The end of a robot joint's housing needs a closure that also cools the drive board. Origin: where the joint's axis crosses the housing's rim. x points to the arm branch.

- The rim rises toward +x by 9°. Its outline is round at the front, 89 mm radius, with flanks at y = ±92.6 mm and a rear bay of 121 mm radius.
- A 0.8 mm gasket lies on it. M4 threads: (66.6, ±52.0) and (-37.4, ±88.1).
- Nine grooves, 5 mm wide, 2.5 mm deep, 10.5 mm apart, run up the housing's bay.
- Board: 116 mm across, top face at z = 43.8. Cables rise 9 mm above it.
- Power transistors, 1 mm high, fill 39 × 11 mm, 32 mm off the axis at 120° from +x. A 1.5 mm pad of 8 W/m K covers them.
- People may bump into it. 600 a year.

Heat decides the material: aluminium 6061 takes it from the pad and spreads it. At 600 a year I mill the part from the block, which needs no die and gives the pad a flat seat. It is anodised.

A boss comes down to 2.1 mm above the board. The transistors leave 1.1 mm for the 1.5 mm pad, which is squeezed by about a quarter. It then passes heat at 1.1 / (8 × 0.429) = 0.32 K per watt.

The walls are 5 mm, but 2 mm behind the screw slots and 2.5 mm under the middle groove, falling to 1.8 mm under the two outermost, where the bay curves away from the flat groove floors. The crown is 4 mm, with its underside 12 mm above the board, clear of the cables. The housing's nine grooves continue up the bay and run out over the crown, so rising air isn't blocked. The hollow is narrower there, so the grooves don't thin the crown.

The outer edge has an 8 mm radius for people's sake. The four screws sit in slots open to the side, which a cutter and a key both reach.

The part in CadQuery (millimetres):

```python
"""Large cap. Its z counts from the joint's output seam: the brief's origin lies at z = 180."""

import math
import cadquery as cq

CLEAR = {2.5: 2.9, 3: 3.4, 4: 4.5, 5: 5.5, 6: 6.6, 8: 9, 10: 11, 12: 13.5}  # ISO 273

STAGE = (32, 39, 11)  # the row of power transistors: its radius, and the length and width of the pad on it
BOARD_T = 1.6
PLATE_T = 8
PLATE_PILOT = 2
ENCODER_T = 5
ENCODER_PLATE_T = 5
SPACER_L = 7
PAD_GAP = 2.1
LEAD_AT = 120

# The large joint. Its z runs from the output seam to the cap, its x along the branch.
R = 89  # barrel
BAY = 121  # the lobe opposite the branch reaches this radius
BAY_Z = 40
PARTING = 180  # where the cap's slanted seam crosses the axis
TOP = 240
CAP_WALL = 5
CAP_EDGE = 8
CAP_SCREW = (4, 35, 26)  # thread, length, grip
GROOVES = (9, 10.5, 5, 2.5)  # count, pitch, width, depth
CAM = (10, 35, 87)  # wave generator's hub: thickness, bore, z of its back
SEAL = (50, 62, 7)  # bore, outside, width
BEARING = (55, 72, 9)  # front bearing: bore, outside, width
MOTOR = (115, 48, 87, 72, 6)  # outside, stack, air gap diameter, rotor bore, end winding
BRAKE_LENGTH = 22

SLANT = 9  # of the cap's seam
GASKET = 0.8  # squeezed from 1
LOBE = (62, 0.3, -0.55, 1.04, 152, 0.22)  # the barrel ends at this angle; the flanks' ends and width, in barrel radii; the bay begins at this angle; corner radius
CAP_SCREW_AT = (38, -0.42)  # the front pair's angle; the flank pair's x, in barrel radii
CROWN_GROOVE = (3, 25)  # the cooling grooves run on over a cap's crown: how far, in radii of its edge, and their slope
CUTTER_CORNER = 10.5
SLOT_WIDTH = 2 * CAP_SCREW[0]

SEAL_Z = CAM[2] + 1
BEARING_Z = SEAL_Z + SEAL[2] + 2
FLOOR = BEARING_Z + BEARING[2]
STACK_Z = FLOOR + MOTOR[4] + 1.5
SLEEVE_END = STACK_Z + MOTOR[1] + MOTOR[4] + 1.5 + PLATE_PILOT
BRAKE_Z = SLEEVE_END + PLATE_T
POST = BRAKE_LENGTH + 1 + ENCODER_T
DRIVE_BOARD_Z = BRAKE_Z + POST + BOARD_T + ENCODER_PLATE_T + BOARD_T + SPACER_L

CAP_CEILING = TOP - CAP_WALL + 1
PEDESTAL_Z = DRIVE_BOARD_Z + BOARD_T + PAD_GAP  # the face of the boss that takes the transistors' heat into the cap
CROWN_REACH = CROWN_GROOVE[0] * CAP_EDGE


def polar(r, angle):
    return r * math.cos(math.radians(angle)), r * math.sin(math.radians(angle))


def lobed():
    """The section of a housing and its cap: round toward the branch, with two flanks and a bay behind."""
    barrel, front, back, wide, bay, corner = LOBE
    return (
        cq.Sketch()
        .arc((0, 0), R, -barrel, 2 * barrel)
        .segment(polar(R, barrel), (front * R, wide * R))
        .segment((front * R, wide * R), (back * R, wide * R))
        .segment((back * R, wide * R), polar(BAY, bay))
        .arc((0, 0), BAY, bay, 360 - 2 * bay)
        .segment(polar(BAY, -bay), (back * R, -wide * R))
        .segment((back * R, -wide * R), (front * R, -wide * R))
        .segment((front * R, -wide * R), polar(R, -barrel))
        .assemble()
        .vertices()
        .fillet(corner * R)
    )


def parting_z(x):
    return PARTING + x * math.tan(math.radians(SLANT))


def cap_spots():
    """The four cap screws: x, y and the angle toward which their slots open."""
    angle, flank = CAP_SCREW_AT
    inset = CAP_SCREW[0] + 0.5
    return [p for side in (1, -1) for p in ((*polar(R - inset, side * angle), side * angle), (flank * R, side * (LOBE[3] * R - inset), side * 90))]


def milled(body, corner, height):
    """The section of a body's top with corners that a cutter leaves, extruded from there."""
    return (
        body.faces(">Z").wires().toPending()
        .offset2D(-corner)
        .offset2D(corner)
        .extrude(height, combine=False)
    )


def room():
    """The hollow of a housing or cap, with bosses for the cap screws and corners that a cutter leaves."""
    level = cq.Workplane("XY", origin=(0, 0, PEDESTAL_Z))
    inside = (
        level.placeSketch(lobed()).extrude(-TOP)
        .faces(">Z").wires().toPending()
        .offset2D(-CAP_WALL)
        .extrude(-TOP, combine=False)
    )
    bosses = (
        cq.Workplane("XY", origin=(0, 0, PEDESTAL_Z))
        .pushPoints([p[:2] for p in cap_spots()])
        .circle(SLOT_WIDTH / 2 + 2)
        .extrude(-TOP)
    )
    return milled(inside.cut(bosses), CUTTER_CORNER, -TOP)


def groove_floors():
    """The cooling grooves in the bay: y, and x of the floor."""
    count, pitch, _, depth = GROOVES
    return [(y, depth - math.sqrt(BAY**2 - y**2)) for y in [(k - count // 2) * pitch for k in range(count)]]


def cap_seat(x):
    """The height at which a cap screw's head bears."""
    return parting_z(x) + CAP_SCREW[2]


def cap_dome(hollow):
    """The hollow round the boss."""
    crown = cq.Workplane("XY", origin=(0, 0, PEDESTAL_Z)).circle(BAY - CROWN_REACH).extrude(-TOP)
    return milled(hollow.intersect(crown), CUTTER_CORNER - 0.2, CAP_CEILING - PEDESTAL_Z)


def over_stage():
    """The boss over the patch of the drive board that holds the power transistors."""
    r, length, width = STAGE
    return (
        cq.Workplane("XY", origin=(0, 0, PEDESTAL_Z))
        .center(r, 0)
        .rect(width, length)
        .extrude(CAP_CEILING - PEDESTAL_Z)
        .rotate((0, 0, 0), (0, 0, 1), LEAD_AT)
    )


hollow = room()
part = (
    cq.Workplane("XY", origin=(0, 0, BAY_Z))
    .placeSketch(lobed())
    .extrude(TOP - BAY_Z)
    .faces(">Z").edges().fillet(CAP_EDGE)
    .cut(hollow)
    .cut(cap_dome(hollow))
    .union(over_stage())
)

# The slanted seam
slant = math.radians(SLANT)
seam = cq.Plane(
    origin=(0, 0, PARTING + GASKET),
    xDir=(math.cos(slant), 0, math.sin(slant)),
    normal=(-math.sin(slant), 0, math.cos(slant)),
)
part = part.cut(cq.Workplane(seam).rect(500, 500).extrude(-250))

# Cap screws, in slots that open outward
for x, y, angle in cap_spots():
    dx, dy = polar(10, angle)
    slot = (
        cq.Workplane("XY", origin=(0, 0, cap_seat(x)))
        .pushPoints([(x + dx, y + dy)])
        .slot2D(20 + SLOT_WIDTH, SLOT_WIDTH, angle)
        .extrude(TOP)
    )
    hole = (
        cq.Workplane("XY", origin=(x, y, cap_seat(x)))
        .circle(CLEAR[CAP_SCREW[0]] / 2)
        .extrude(-(CAP_SCREW[2] + 1))
    )
    part = part.cut(slot).cut(hole)

# Cooling grooves, up the bay and on over the crown
part = part.cut(
    cq.Workplane("XY")
    .pushPoints([(x - 10, y) for y, x in groove_floors()])
    .rect(20, GROOVES[2])
    .extrude(TOP + 1)
)
crown_groove = (
    cq.Workplane("XY")
    .center(-CROWN_REACH, 0)
    .rect(2 * CROWN_REACH, GROOVES[2])
    .extrude(CROWN_REACH)
    .rotate((0, 0, 0), (0, 1, 0), -CROWN_GROOVE[1])
)
for y, x in groove_floors():
    part = part.cut(crown_groove.translate((x - GROOVES[3] + CROWN_REACH, y, TOP)))

result = part
```
